We need a removable closure for the back of a sheet-steel electrical cabinet on a bench machine, 200 a year.

Measure x from the cabinet's middle and z from the bench. The cabinet is 560 wide and starts at z 38. Its top is at z 120 left of x -79, and at z 162 right of it. The opening runs from z 61 up to 98 on the left and 140 on the right, with flat steel above and below it, in one plane. From x -208 to -88, and beyond x ±254, it reaches the floor. M4 threads wait at (-250, 106), (-110, 106), (-45, 148) and (250, 148), and along the bottom at z 53, x -225, 0 and 225.

Mains parts are inside, so fingers must stay out and the cover must be earthed. The three bottom threads are in the cabinet's earthed base. About 35 W of heat has to leave here as warm air; cool air enters through the floor. The room is clean and dry.

The steel above and below the opening lies in one plane, so the cover can be a flat sheet with no folds: 1.5 mm DC01, laser-cut and powder-coated. Seven screws hold it. Its outline follows the step in the cabinet and stops 4 mm below each top.

Warm air gathers high, so the 21 slots of 40 mm on the right sit towards the top of the opening, centred at z 112. The left side is low, and 13 slots of 26 mm, centred at z 80, fill most of its height. They are 3 mm wide, which keeps a finger out, and together open about 35 cm². Whether that holds the temperature at 35 W is to be tested.

The screw holes are 5 mm for M4, which takes up the scatter between the upper threads and the bottom row.

The coat insulates the cover, so plain screws don't surely earth it. A toothed washer therefore goes under the head of each bottom screw, where it bites through the coat, and the screw leads on into the earthed base. The washers are 8 mm across, which leaves them 1.5 mm of steel to bite on all round a 5 mm hole. The base's designer is asked to keep its three M4 threads at z 53 free of paint, plugged while it is painted or tapped afterwards.

CAD program (CadQuery, mm):

```python
"""Rear cover, drawn flat: x is the cabinet's x, y is the height above the bench (the brief's z), and z = 0 is the outer face."""

import cadquery as cq

CAB_X = 280
FOOT_H = 35
BASE_T = 3
FLOOR = FOOT_H + BASE_T
LOW_DECK = 120
HIGH_DECK = 162
STEP_X = -79
COVER_T = 1.5
COVER_NUTS = [(-250, LOW_DECK - 14), (-110, LOW_DECK - 14), (-45, HIGH_DECK - 14), (250, HIGH_DECK - 14)]
COVER_LOW_SCREWS = [(x, 53) for x in (-225, 0, 225)]  # toothed washers under these heads earth the cover
COVER_VENTS, COVER_VENT_PITCH = [(0, 112, 40, 21), (-240, 80, 26, 13)], 10


def vents(body, rows, width, pitch, t):
    """Cuts rows of upright slots. Each row gives the middle of its first slot, and the slots' length and number."""
    for x, y, length, count in rows:
        slots = (
            cq.Workplane("XY")
            .pushPoints([(x + pitch * k, y) for k in range(count)])
            .slot2D(length, width, 90)
            .extrude(t)
        )
        body = body.cut(slots)
    return body


cover = (
    cq.Workplane("XY")
    .polyline([
        (-CAB_X, FLOOR), (CAB_X, FLOOR), (CAB_X, HIGH_DECK - 4), (STEP_X, HIGH_DECK - 4),
        (STEP_X, LOW_DECK - 4), (-CAB_X, LOW_DECK - 4),
    ])
    .close()
    .extrude(COVER_T)
    .edges("|Z")
    .fillet(3)
)
cover = cover.cut(
    cq.Workplane("XY").pushPoints(COVER_NUTS + COVER_LOW_SCREWS).circle(5 / 2).extrude(COVER_T)
)
cover = vents(cover, COVER_VENTS, 3, COVER_VENT_PITCH, COVER_T)

result = cover
```
